Corner post of a substation module, on the right of a double doorway seen from outside. Heights are above the floor; depths are from the end face.

- The doorway's edge is 145 mm from the module's side. Leaves 30 mm deep shut flush with the end face and need a stop behind them.
- Hinge plates 102 mm wide lie on the end face from that edge, at 265 and 1692 mm.
- A 2 mm skin covers the module's side.
- A 40 mm square lintel meets the doorway's edge at 2047 to 2087 mm, and a 40 mm roof rail meets the post's back, 60 mm deep.
- A lifting lug has four M12 bolts 39.5 mm from the doorway's edge, at 1924 mm and every 32 mm above. It pulls 11 kN upward, 113 mm in front of the face. The bolts screw into a tapped plate 128 mm wide, 130 mm high and 12 mm thick, welded behind the post's face from 1907 mm up.
- Inside, 22 mm from the module's side: an M6 earth screw at 132 mm, M4 switch screws at 955 and 1009 mm, cable ties at 1297, 1547 and 1797 mm.
- 240 a year, outdoors.

The lug pulls in front of the post, so it bends it as well: 11 kN x 113 mm = 1.24 kN m. A flat strip 143 x 3 mm has a modulus of 0.2 cm³ and would simply fold. I therefore fold 3 mm S235 into an open section 60 mm deep. Its stress in a lift is still to be tested.

Four bends make everything the neighbours need:

- The flat face takes the hinge plates and the lug.
- The side flange is set in 2 mm, so the skin ends flush.
- The flange at the back takes the roof rail's end and the holes for earth screw, switch and ties. It is 31.5 mm wide, so 8.5 mm of the rail overhangs it toward the doorway; the side skin, welded to both, ties them as well.
- At the doorway the sheet steps back and ends in a 14 mm lip, 31 mm behind the face, 1 mm behind the shut leaf.

The lip is cut away over the top 40 mm, where the lintel comes through. Holes are laser-cut before folding, and the post is welded in.

The model, in build123d:

```python
"""Right post. x is 0 midway between the doorway's edge (-72.5) and the module's side (72.5), y runs inward from the end face, and z is 0 on the floor.
WALL_TOP and the sizes named Z or ZS count from the foundation, 103 below the floor."""

from math import atan2, cos, degrees, radians, sin
from build123d import *

BASE_H = 100
FLOOR_T = 3
SKIN_T = 2
FLOOR_Z, WALL_TOP = BASE_H + FLOOR_T, 2190
TUBE = 40
LINTEL_Z = WALL_TOP - TUBE
WALL_H, STUD_H = WALL_TOP - FLOOR_Z, LINTEL_Z - FLOOR_Z
POST_W, POST_D, POST_T, POST_LIP = 145, 60, 3, 14
LUG_Z = 2010
LUG_BOLTS, LUG_HOLE = [(-33, 17 + 32 * k) for k in range(4)], 13
LEAF_D = 30
LIGHT_SWITCH_IN, LIGHT_SWITCH_Z, LIGHT_SWITCH_SCREWS = 22, 1085, [(0, -27), (0, 27)]
TIE_HOLE = 7
RISER_ZS = range(400, 2000, 250)
BOND_IN = 22
BOND_Z = 235
CUT = Mode.SUBTRACT
PLANES = {"x": Plane.YZ, "y": Plane.XZ, "z": Plane.XY}


def polar(r, angle, centre=(0, 0)):
    return centre[0] + r * cos(radians(angle)), centre[1] + r * sin(radians(angle))


def bearing(a, b):
    return degrees(atan2(b[1] - a[1], b[0] - a[0]))


def outline(*points, radius=0):
    with BuildSketch() as sketch:
        Polygon(*points, align=None)
        if radius:
            fillet(sketch.vertices(), radius)
    return sketch.sketch


def rectangle(u0, u1, v0, v1, radius=0):
    return outline((u0, v0), (u1, v0), (u1, v1), (u0, v1), radius=radius)


def circles(d, *centres):
    with BuildSketch() as sketch:
        with Locations(*centres or [(0, 0)]):
            Circle(d / 2)
    return sketch.sketch


def folded(t, *path, r=None):
    """The section of sheet t thick whose middle follows the path, bent at an inside radius r (t if not given), or at one for each bend."""
    radii = r if isinstance(r, list) else [r or t] * len(path)
    headings = [bearing(a, b) for a, b in zip(path, path[1:])]
    turns = [0, *((b - a + 180) % 360 - 180 for a, b in zip(headings, headings[1:])), 0]
    faces = [[polar(side * t / 2 / cos(radians(turn / 2)), heading + turn / 2 + 90, point)
              for point, heading, turn in zip(path, [headings[0], *headings], turns)] for side in (-1, 1)]
    with BuildSketch() as sketch:
        Polygon(*faces[0], *reversed(faces[1]), align=None)
        for side, corners in zip((-1, 1), faces):
            for corner, turn, r in zip(corners[1:-1], turns[1:-1], radii):
                fillet(sketch.vertices().sort_by_distance((*corner, 0))[0], r if side * turn > 0 else r + t)
    return sketch.sketch


def prism(sketch, axis, start, end, mode=Mode.ADD):
    """Extrudes a sketch along x (drawn in y, z), y (in x, z) or z (in x, y)."""
    way = Vector(*(float(axis == name) for name in "xyz"))
    extrude(Pos(way * start) * (PLANES[axis] * sketch), end - start, dir=way, mode=mode)


def drill(axis, d, centres=((0, 0),), start=-5000, end=5000):
    prism(circles(d, *centres), axis, start, end, CUT)


def window(axis, centre, width, height, radius=0, start=-5000, end=5000):
    u, v = centre
    prism(rectangle(u - width / 2, u + width / 2, v - height / 2, v + height / 2, radius), axis, start, end, CUT)


hand = -1

mid = POST_T / 2
wall, jamb, rebate = SKIN_T + mid - POST_W / 2, POST_W / 2 - mid, LEAF_D + 1 + mid
path = [(wall + 30, POST_D - mid), (wall, POST_D - mid), (wall, mid), (jamb, mid), (jamb, rebate), (POST_W / 2 + POST_LIP, rebate)]
with BuildPart() as part:
    prism(folded(POST_T, *[(hand * x, y) for x, y in path]), "z", 0, WALL_H)
    window("z", (hand * POST_W / 2, LEAF_D + POST_T), 2 * POST_LIP, 5 * POST_T, start=STUD_H)
    drill("y", LUG_HOLE, [(x, LUG_Z - FLOOR_Z + z) for x, z in LUG_BOLTS], 0, POST_T)
    drill("y", 4, [(hand * (LIGHT_SWITCH_IN - POST_W / 2), LIGHT_SWITCH_Z - FLOOR_Z + z) for _, z in LIGHT_SWITCH_SCREWS], POST_D - POST_T, POST_D)
    drill("y", 6, [(hand * (BOND_IN - POST_W / 2), BOND_Z - FLOOR_Z)], POST_D - POST_T, POST_D)
    drill("y", TIE_HOLE, [(hand * (LIGHT_SWITCH_IN - POST_W / 2), z - FLOOR_Z) for z in RISER_ZS[4:]], POST_D - POST_T, POST_D)

result = part.part
```
